- Job: the wall round a small robot's electronics, which also carries its lid, side carriers, rear pod and camera.
- Datum: body centre at the foot, x to the rear. Outline 200 × 140 mm, R20 corners, 60 mm high.
- Below: M3 screws go down at x −76, 21 and 75, y ±60. Pegs of 5 mm stand 3 mm up at x 13, y ±60.
- Lid: M3 screws at x −90, −30 and 90, y ±60; 5 mm pegs at x 30, y ±60.
- Each side carrier: M3 screws at x ±50, z 20 and 40; pegs at z 30. It can pull with 14 N.
- Rear pod: M3 screws at y ±45, z 30 and 50; pegs at z 40. Its leads pass between them.
- Camera: M2 holes at y ±10.5, z 30 and 42.5; board 8 mm behind the front face. It is screwed on from behind, into nuts in a hood on the front face. The hood's bore is 12 mm wide and 22 mm high, its middle at y 0, z 34.
- A memory card comes out on the right at x −42, z 5.
- Five a year.

Three neighbours screw into this wall from outside, and an M3 insert is 5.7 mm long. A 3 mm wall can't hold it. A wall of 7.5 mm all round would be mostly waste, so I keep 3 mm and add 10 mm wide ribs, 7.5 mm deep with the wall, only where carriers and pod are screwed on.

The tier is printed in PETG, upside down. The ribs run on to the top edge, so they start on the bed together with the 6 mm lugs for the lid. Feet and windows need supports.

Feet of 6 mm take the screws from above and the pegs from below. Two 5 mm pads hold the camera board at its distance. The rear window, 64 × 32 mm, passes the pod's leads and also lets a straight driver reach the camera's screws. A 24 × 14 mm notch frees the memory card. Apart from the camera's window, the remaining holes and slots in front and sides are open for add-ons and air.

The part in CadQuery (millimetres):

```python
"""Upper tier."""

import math

import cadquery as cq

M3_HOLE = 3.5
INSERT_OVER = 1  # a heat-set insert's hole is this much over its thread
INSERT_HOLE_DEPTH = 7.5
NUTS = {2: (4, 1.6), 3: (5.5, 2.4), 4: (7, 3.2), 5: (8, 4), 8: (13, 4), 16: (19, 3)}  # thread: across flats, height
PILOT_PLAY, NUT_PLAY = 0.15, 0.05  # a side, where a print centres a part, and round a nut that its screw draws in
PEG_D, PEG_L, PEG_FLOAT = 5, 3, 1  # pegs locate the prints in pairs; the second hole is longer by the float
FAR_SCREW, SCREW_FLOAT = 80, 0.5  # so far from the first peg, a screw's hole is longer by the float
AXLE_X = 48
BODY_L, BODY_W, BODY_R = 200, 140, 20
WALL_T = 3
TIER_H = 60
FRONT_X, REAR_X, SIDE_Y = -BODY_L / 2, BODY_L / 2, BODY_W / 2
RIM_X, RIM_Y, RIM_PITCH = 90, 60, 30  # the row of screw holes round the lid
GRID_D = 6  # the walls' holes, for M5
BLOCK_W = 44
PILLAR_W = 10
PILLAR_XS = (-76, AXLE_X - (BLOCK_W + PILLAR_W) / 2, AXLE_X + (BLOCK_W + PILLAR_W) / 2)
PILLARS = [(x, y) for x in PILLAR_XS for y in (-RIM_Y, RIM_Y)]
STACK_PEGS = [(PILLAR_XS[1] - 8, y) for y in (-RIM_Y, RIM_Y)]  # base plate, front wall, deck and tier share these axes
END_HOLE_YS, END_HOLE_ZS = (-42.5, -22.5, 22.5, 42.5), (30, 50)
ARCH_YS, ARCH_W, ARCH_H = (-42.5, -15, 15, 42.5), 10, 15
SIDE_HOLE_XS, SIDE_HOLE_ZS = (-70, -50, -10, 10, 50, 70), (20, 40)
SIDE_SLOT_XS, SIDE_SLOT = (-30, 30), (25, 10)
LUG_T, FOOT_T = 6, 6
REAR_WINDOW, REAR_WINDOW_R, REAR_WINDOW_Z = (64, 32), 4, 32
CARRIER_SCREW_XS = (SIDE_HOLE_XS[1], SIDE_HOLE_XS[-2])
WALL_RIB_W, CARD_NOTCH = 10, (24, 14)
HOOD_BORE = (12, 22)
HOOD_Z = 34
M2_HOLE = 2.4
CAMERA_PITCH, CAMERA_Z = (21, 12.5), 30
CAMERA_PAD = 5
POD_SCREW_Y = 45
PI_AT = (-42, 15)


def grid(pitch, centre=(0, 0)):
    """The four corners of a hole pattern."""
    return [(centre[0] + i * pitch[0] / 2, centre[1] + j * pitch[1] / 2) for i in (-1, 1) for j in (-1, 1)]


def rounded_rect(length, width, r):
    return cq.Sketch().rect(length, width).vertices().fillet(r)


def bore(face, points, d, depth):
    return face.pushPoints(points).circle(d / 2).extrude(depth)


def insert_holes(face, points, depth, thread=3):
    return bore(face, points, thread + INSERT_OVER, depth)


def long_hole(face, point, toward, d, spare, depth):
    angle = math.degrees(math.atan2(toward[1] - point[1], toward[0] - point[0]))
    return face.pushPoints([point]).slot2D(spare + d, d, angle).extrude(depth)


def peg_holes(face, points, depth):
    """A round hole, and a long one that points at it."""
    first, second = points
    d = PEG_D + 2 * PILOT_PLAY
    return bore(face, [first], d, depth).union(long_hole(face, second, first, d, PEG_FLOAT, depth))


def pegged_screw_holes(face, points, peg, thickness):
    """M3 holes through a plate that pegs locate: the far ones point at the first peg, and so take up the prints' shrinkage."""
    holes = cq.Workplane()
    for point in points:
        if math.dist(point, peg) > FAR_SCREW:
            holes = holes.union(long_hole(face, point, peg, M3_HOLE, SCREW_FLOAT, thickness))
        else:
            holes = holes.union(bore(face, [point], M3_HOLE, thickness))
    return holes


def side_plane(y):
    """Sketch x and y are the body's x and z; it faces left."""
    return cq.Workplane("XZ", origin=(0, y, 0))


def end_plane(x, z=0):
    """Sketch x and y are the body's y and z; it faces the rear."""
    return cq.Workplane("YZ", origin=(x, 0, z))


def wall_lugs(points, z, thickness):
    """Round-nosed lugs that reach from the nearest wall to each point."""
    lugs = cq.Workplane()
    for x, y in points:
        way = cq.Vector(x if abs(x) == RIM_X else 0, y * RIM_X / RIM_Y if abs(y) == RIM_Y else 0, 0).normalized()
        lug = (
            cq.Workplane(origin=(0, 0, z))
            .pushPoints([(x + way.x * PILLAR_W, y + way.y * PILLAR_W)])
            .slot2D(3 * PILLAR_W, PILLAR_W, math.degrees(math.atan2(way.y, way.x)))
            .extrude(thickness)
        )
        lugs = lugs.union(lug)
    return (
        cq.Workplane(origin=(0, 0, z))
        .placeSketch(rounded_rect(BODY_L - WALL_T, BODY_W - WALL_T, BODY_R - WALL_T / 2))
        .extrude(thickness)
        .intersect(lugs)
    )


RIM_HOLES = [(x, k * RIM_PITCH) for x in (-RIM_X, RIM_X) for k in range(-2, 3)] + [(-k * RIM_PITCH, y) for k in range(3) for y in (-RIM_Y, RIM_Y)]
LID_SCREWS = [(x, y) for x in (-RIM_X, -RIM_PITCH, RIM_X) for y in (-RIM_Y, RIM_Y)]
SPARE_RIM_HOLES = [point for point in RIM_HOLES if point not in LID_SCREWS]  # these take nuts, for add-ons
LID_PEGS = [(RIM_PITCH, y) for y in (-RIM_Y, RIM_Y)]  # with these and its middle screws the lid fits one way only
CAMERA_SCREWS = grid(CAMERA_PITCH, (0, CAMERA_Z + CAMERA_PITCH[1] / 2))
CARRIER_SCREWS = [(x, z) for x in CARRIER_SCREW_XS for z in SIDE_HOLE_ZS]
CARRIER_PEGS = [(x, sum(SIDE_HOLE_ZS) / 2) for x in CARRIER_SCREW_XS]
POD_SCREWS = [(y, z) for y in (-POD_SCREW_Y, POD_SCREW_Y) for z in END_HOLE_ZS]
POD_PEGS = [(y, sum(END_HOLE_ZS) / 2) for y in (-POD_SCREW_Y, POD_SCREW_Y)]


def side_pattern(side):
    """The open holes and slots that a side of the tier and its carrier share."""
    pattern = (
        side_plane(side * SIDE_Y)
        .pushPoints([(x, z) for x in SIDE_HOLE_XS if x not in CARRIER_SCREW_XS for z in SIDE_HOLE_ZS])
        .circle(GRID_D / 2)
        .pushPoints([(x, TIER_H / 2) for x in SIDE_SLOT_XS])
        .slot2D(*SIDE_SLOT, 90)
        .extrude(WALL_T, both=True)
    )
    if side > 0:  # the computer's microSD card comes out through this notch
        notch = (
            cq.Workplane("XZ", origin=(PI_AT[0], side * SIDE_Y, 0))
            .placeSketch(rounded_rect(CARD_NOTCH[0], 2 * CARD_NOTCH[1], REAR_WINDOW_R))
            .extrude(WALL_T, both=True)
        )
        pattern = pattern.union(notch)
    return pattern


tier = (
    cq.Workplane()
    .placeSketch(rounded_rect(BODY_L, BODY_W, BODY_R))
    .extrude(TIER_H)
    .cut(
        cq.Workplane()
        .placeSketch(rounded_rect(BODY_L - 2 * WALL_T, BODY_W - 2 * WALL_T, BODY_R - WALL_T))
        .extrude(TIER_H)
    )
)

for side in (-1, 1):
    ribs = (  # ribs for the carrier's inserts
        cq.Workplane(origin=(0, 0, TIER_H))
        .pushPoints([(x, side * (SIDE_Y - INSERT_HOLE_DEPTH / 2)) for x in CARRIER_SCREW_XS])
        .rect(WALL_RIB_W, INSERT_HOLE_DEPTH)
        .extrude(-(TIER_H - SIDE_HOLE_ZS[0] + WALL_RIB_W / 2))
    )
    wall = side_plane(side * SIDE_Y)
    tier = (
        tier.cut(side_pattern(side))
        .union(ribs)
        .cut(insert_holes(wall, CARRIER_SCREWS, side * INSERT_HOLE_DEPTH))
        .cut(peg_holes(wall, CARRIER_PEGS, side * (PEG_L + 1)))
    )

ribs = (  # ribs for the pod's inserts
    cq.Workplane(origin=(0, 0, TIER_H))
    .pushPoints([(REAR_X - INSERT_HOLE_DEPTH / 2, y) for y, _ in POD_PEGS])
    .rect(INSERT_HOLE_DEPTH, WALL_RIB_W)
    .extrude(-(TIER_H - END_HOLE_ZS[0] + WALL_RIB_W / 2))
)
rear = end_plane(REAR_X)
tier = (
    tier.union(ribs)
    .cut(insert_holes(rear, POD_SCREWS, -INSERT_HOLE_DEPTH))
    .cut(peg_holes(rear, POD_PEGS, -(PEG_L + 1)))
)

front_holes = (
    end_plane(FRONT_X)
    .pushPoints([(y, z) for y in END_HOLE_YS for z in END_HOLE_ZS])
    .circle(GRID_D / 2)
    .pushPoints([(y, 0) for y in ARCH_YS])
    .slot2D(2 * ARCH_H, ARCH_W, 90)
    .extrude(WALL_T)
)
hood_bore = end_plane(FRONT_X, HOOD_Z).placeSketch(rounded_rect(*HOOD_BORE, 1)).extrude(WALL_T)
# way for the pod's leads, and for a straight driver to the camera's screws
rear_window = end_plane(REAR_X, REAR_WINDOW_Z).placeSketch(rounded_rect(*REAR_WINDOW, REAR_WINDOW_R)).extrude(-WALL_T)
tier = tier.cut(front_holes).cut(hood_bore).cut(rear_window)

top = cq.Workplane(origin=(0, 0, TIER_H))
nut_pockets = (
    cq.Workplane(origin=(0, 0, TIER_H - LUG_T))
    .pushPoints(SPARE_RIM_HOLES)
    .polygon(6, (NUTS[3][0] + 2 * NUT_PLAY) / math.cos(math.pi / 6))  # play for the nut
    .extrude(NUTS[3][1])
)
tier = (
    tier.union(wall_lugs(RIM_HOLES + LID_PEGS, TIER_H - LUG_T, LUG_T))  # lugs under the lid
    .cut(bore(top, RIM_HOLES, M3_HOLE, -LUG_T))
    .cut(insert_holes(top, LID_SCREWS, -LUG_T))
    .cut(peg_holes(top, LID_PEGS, -LUG_T))
    .cut(nut_pockets)
)

bottom = cq.Workplane()
tier = (
    tier.union(wall_lugs(PILLARS + STACK_PEGS, 0, FOOT_T))  # feet over the pillars
    .cut(pegged_screw_holes(bottom, PILLARS, STACK_PEGS[0], FOOT_T))
    .cut(peg_holes(bottom, STACK_PEGS, FOOT_T))
)

pads = (  # pads for the camera
    end_plane(FRONT_X + WALL_T)
    .pushPoints([(way * CAMERA_PITCH[0] / 2, (TIER_H + CAMERA_Z - CAMERA_PAD) / 2) for way in (-1, 1)])
    .rect(CAMERA_PAD + 1, TIER_H - CAMERA_Z + CAMERA_PAD)
    .extrude(CAMERA_PAD)
)
tier = tier.union(pads).cut(bore(end_plane(FRONT_X), CAMERA_SCREWS, M2_HOLE, WALL_T + CAMERA_PAD))

result = tier
```
